- Three motor leads, each about 3.5 mm thick and lying in a row, pass down through two castings to a speed controller. They must not chafe, and water lying in the motor's base must not follow them down.
- Datum: underside of the upper deck, z = 0 upward, at the slot's middle.
- Slot: 10.1 x 17 mm at z = 0, with round corners of about 4.6 mm, tapering slightly to 9.9 mm wide. It runs through the deck (to z = 2) and the motor's base (to z = 3.8).
- Drains in the base's wall: 2.5 mm holes centred at z = 5.3.
- Motor coils begin at z = 16.
- Under the deck a cast wall runs along one long side, 6.6 mm from the slot's middle.
- Vibration from the motor; warm, wet surroundings.
- 60,000 a year.

Two slots in line make a step that could cut a lead, so one sleeve has to line both. I mould it in EPDM rubber with a wall of about 0.8 mm. That leaves an opening of about 8 x 15 mm, enough for three leads side by side and the sealant round them.

The sleeve stands up to z = 8. The drains' upper edge is at 6.55, so water leaves through them before it reaches the rim.

A flange 1.2 mm thick lies under the deck and stops the sleeve from being pushed through. It is 24 mm long but only 10.6 mm wide: the cast wall on one side leaves little room for more, so the flange finds its hold at the two ends. The sleeve's sides taper by 0.6 degrees, which frees the part from its mould.

The sleeve is up to 0.1 mm smaller than the slots on each side. By itself it would neither stay up nor stop the water on the base's floor, below the drains, from seeping down outside it. So I set it in neutral-cure silicone sealant: its sides and the top of its flange are coated all round before it is pushed up from below. What the deck's slot wipes off gathers on the flange and closes the gap there. Bare EPDM holds sealant poorly, so these faces are primed first.

CAD program (build123d, mm):

```python
"""Lead grommet. Lines the slot through the mount and the motor's base, so that the phase leads don't chafe.

The deck's underside, the brief's z = 0, lies at z = 20 here, and the slot's middle at x = 45.
"""

import math
from build123d import *

DRAFT = 0.6
DECK_Z = 22
POD_WALL = 2
LEAD_X = 45  # phase leads
LEAD_SLOT, GUARD_WALL, GUARD_TOP = (10.2, 17), 0.9, DECK_Z + 6


def spot(u, v, h, along):
    """A point of an outline (u, v) at h along the axis named."""
    return Vector(*{"z": (u, v, h), "y": (u, h, v), "x": (h, u, v)}[along])


def oblong(u0, u1, v0, v1):
    return [(u0, v0), (u1, v0), (u1, v1), (u0, v1)]


def centred(length, width, u=0, v=0):
    return oblong(u - length / 2, u + length / 2, v - width / 2, v + width / 2)


def outline(points, radii, h, inset=0, along="z"):
    """An anticlockwise polygon with rounded corners, drawn in by inset."""
    corners = []
    for k, point in enumerate(points):
        p, r = Vector(*point), radii[k] if isinstance(radii, list) else radii
        come, go = (p - Vector(*points[k - 1])).normalized(), (Vector(*points[(k + 1) % len(points)]) - p).normalized()
        turn = math.atan2(come.cross(go).Z, come.dot(go))
        inward = Vector(-come.Y - go.Y, come.X + go.X).normalized()
        p += inward * (inset / math.cos(turn / 2))
        r = max(r - math.copysign(1, turn) * inset, 0.4) if r else 0
        run = r * abs(math.tan(turn / 2))
        crown = p + inward * math.copysign(r / math.cos(turn / 2) - r, turn)
        corners.append([spot(q.X, q.Y, h, along) for q in ((p - come * run, crown, p + go * run) if r else (p,))])
    edges = []
    for corner, following in zip(corners, corners[1:] + corners[:1]):
        if len(corner) == 3:
            edges.append(Edge.make_three_point_arc(*corner))
        edges.append(Edge.make_line(corner[-1], following[0]))
    return Wire(edges)


def edges_at(shape, h, along="z"):
    """The edges that lie in the plane at h."""
    return [e for e in shape.edges() if all(abs((e @ t).dot(spot(0, 0, 1, along)) - h) < 1e-4 for t in (0, 0.5, 1))]


def stack(levels, along="z", first=0, last=0):
    """A ruled loft through levels (h, points, radii, inset); first and last round the edges of its ends."""
    solid = Solid.make_loft([outline(points, radii, h, inset, along) for h, points, radii, inset in levels], ruled=True)
    for radius, level in ((first, levels[0]), (last, levels[-1])):
        if radius > 0:
            solid = solid.fillet(radius, edges_at(solid, level[0], along))
    return solid


def drafted(points, radii, h0, h1, draft=DRAFT, along="z", last=0, inset=0):
    """An extrusion from h0 to h1 that narrows by its draft."""
    return stack([(h0, points, radii, inset), (h1, points, radii, inset + abs(h1 - h0) * math.tan(math.radians(draft)))], along, last=last)


under, slot = DECK_Z - POD_WALL, centred(*LEAD_SLOT, LEAD_X)
with BuildPart() as grommet:
    add(drafted(slot, 4.6, under, GUARD_TOP, inset=0.12))  # set in sealant, which fills the gap to the slots
    add(drafted(centred(LEAD_SLOT[0] + 0.4, LEAD_SLOT[1] + 7, LEAD_X), 3, under, under - 1.2, 2))
    add(drafted(slot, 4.6, under - 1.2, GUARD_TOP, inset=GUARD_WALL), mode=Mode.SUBTRACT)

result = grommet.part
```
